In a robot joint, this part carries the motor's stator, the rotor's rear bearing and the brake, all true to the reducer. Distances run rearward from the reducer flange's seating face.

- **Reducer:** body 90 mm, 27.5 deep. Twelve M4 screws on a 102 circle pass its 110 mm flange and this part into the housing, whose ledge is at 3.
- **Stator:** 85 mm, from 34.5 to 57.5; windings stand out 5.5 at each end.
- **Bearing:** 37 × 7, front at 65.
- **Brake:** 68 mm, seats at 73, three M3 on a 58 circle.
- **Circuit board:** three M3 posts at radius 39, on the same face.
- **Motor leads:** three of 2 mm pass to the rear.

The housing's bore is 94.6 mm to 32.5; behind that, ribs leave a radius of 45.2. Motor and brake each react about 2.2 N m. The motor's heat must get out. Thirty a year.

Reducer, stator and bearing must share one axis, which suits a turned part. I choose 6061 because it also leads the stator's heat to the housing.

A 3 mm flange is clamped between housing and reducer by the reducer's own screws, so the can needs none. Its 90 mm bore takes the reducer's body as a pilot. Further in, an 85.05 mm bore takes the stator with a film of epoxy, against a ledge 1.2 mm wide. The torque asks only 2.2 / 0.0425 = 52 N of that bond.

Outside, it is 94 mm across round the reducer, then 89.5 mm, which passes the housing's ribs by 0.45 mm and leaves a 2.2 mm wall round the stator.

The rear wall is 8 mm thick. It holds the 7 mm bearing in front of a 1 mm lip, and takes the threads for brake and board posts. One 4.5 mm hole lets the leads through.

The part in CadQuery (millimetres):

```python
"""Large motor can. The reducer flange's seating face is z = 45, and rearward is -z."""

import math
import cadquery as cq

LIGHT_PRESS = 0.01

# One size of joint. z runs toward the output from the side port's axis.
SEAM = 69
SCREW_M, SCREW_COUNT = 4, 12  # reducer screws
MINOR = 3  # M of the cap and board screws
FLANGE_D, FLANGE_PCD = 110, 102  # reducer: diameter, bolt circle
BODY_D, BODY_DEPTH, BODY_AHEAD = 90, 27.5, 21  # reducer: diameter, depth behind the seat, output face ahead of it
OUTPUT_WEB = 5  # output flange: web
INLET_DEPTH = 33.5  # reducer's input end: depth behind the seat
MOTOR_D, MOTOR_STACK, END_WINDING, MOTOR_GAP = 85, 23, 5.5, 1  # stator diameter, stack, end winding, stack's front behind the input end
BEARING_D, BEARING_WIDTH = 37, 7  # outside, width
BRAKE_PCD, BRAKE_M = 58, 3  # bolt circle, M
BOARD_R = 39  # radius of its posts
CAN_FLANGE = 3
CAN_WALL = 7

PITCH = {2: 0.4, 2.5: 0.45, 3: 0.5, 4: 0.7, 5: 0.8, 6: 1, 8: 1.25, 10: 1.5, 12: 1.75}
CLEAR = {2: 2.4, 2.5: 2.9, 3: 3.4, 4: 4.5, 5: 5.5, 6: 6.6, 8: 9, 10: 11}

# Where the parts of a joint lie along its axis.
face = SEAM - OUTPUT_WEB + 2  # the reducer's output
seat = face - BODY_AHEAD  # its flange
ledge = seat - CAN_FLANGE  # the housing's, under the can's flange
inlet = seat - INLET_DEPTH  # its input end
stack = inlet - MOTOR_GAP  # front of stator and rotor
wall = stack - MOTOR_STACK - END_WINDING - 2  # inside of the can's rear wall
rear = wall - max(CAN_WALL, BEARING_WIDTH + 1)  # its outside


def half_section(*corners):
    """The section (r, z) of a round piece."""
    return cq.Workplane("XZ").polyline(corners).close()


def tapped(m, depth):
    """A blind tapped hole's body, from its mouth at the origin up along z."""
    r, small = m / 2, (m - PITCH[m]) / 2
    end = depth + 3 * PITCH[m]
    section = half_section((0, 0), (r, 0), (r, depth), (small, depth), (small, end),
                           (0, end + small / math.tan(math.radians(70))))
    return section.revolve(360, (0, 0, 0), (0, 1, 0)).val()


def can_section():
    pilot, out, low = BODY_D / 2, MOTOR_D / 2 + 2.25, seat - BODY_DEPTH - 0.5
    flange, stator, race = FLANGE_D / 2 - 0.2, MOTOR_D / 2, BEARING_D / 2
    press = (BEARING_D - LIGHT_PRESS) / 2
    return [
        (pilot + 0.5, seat), (flange, seat), (flange, ledge), (pilot + 2, ledge),
        (pilot + 2, low), (out, low - 3), (out, rear),
        (race - 1.2, rear), (race - 1.2, wall - BEARING_WIDTH), (press, wall - BEARING_WIDTH),
        (press, wall - 0.4), (race + 0.4, wall), (stator - 1.2, wall),
        (stator - 1.2, stack - MOTOR_STACK), (stator + 0.025, stack - MOTOR_STACK),
        (stator + 0.025, low - 0.5), (stator + 0.525, low), (pilot, low), (pilot, seat - 0.5),
    ]


def motor_can():
    front_plane = cq.Workplane("XY", origin=(0, 0, seat))
    rear_plane = cq.Workplane("XY", origin=(0, 0, rear))
    flange_holes = (
        front_plane.polarArray(FLANGE_PCD / 2, 180 / SCREW_COUNT, 360, SCREW_COUNT)
        .circle(CLEAR[SCREW_M] / 2)
        .extrude(-CAN_FLANGE)
    )
    brake_holes = (
        rear_plane.polarArray(BRAKE_PCD / 2, 0, 360, 3)
        .circle(BRAKE_M / 2)
        .extrude(wall - rear)
    )
    post = tapped(MINOR, 4.5)
    board_holes = rear_plane.polarArray(BOARD_R, 60, 360, 3).eachpoint(lambda loc: post.moved(loc), True)
    # Where the motor's leads pass the can's rear wall.
    lead_hole = (
        rear_plane.center(0, MOTOR_D / 2 - 0.9 - MINOR)
        .circle((2 * MINOR - 1.5) / 2)
        .extrude(wall - rear)
    )
    return (
        half_section(*can_section())
        .revolve(360, (0, 0, 0), (0, 1, 0))
        .cut(flange_holes)
        .cut(brake_holes)
        .cut(board_holes)
        .cut(lead_hole)
    )


result = motor_can()
```
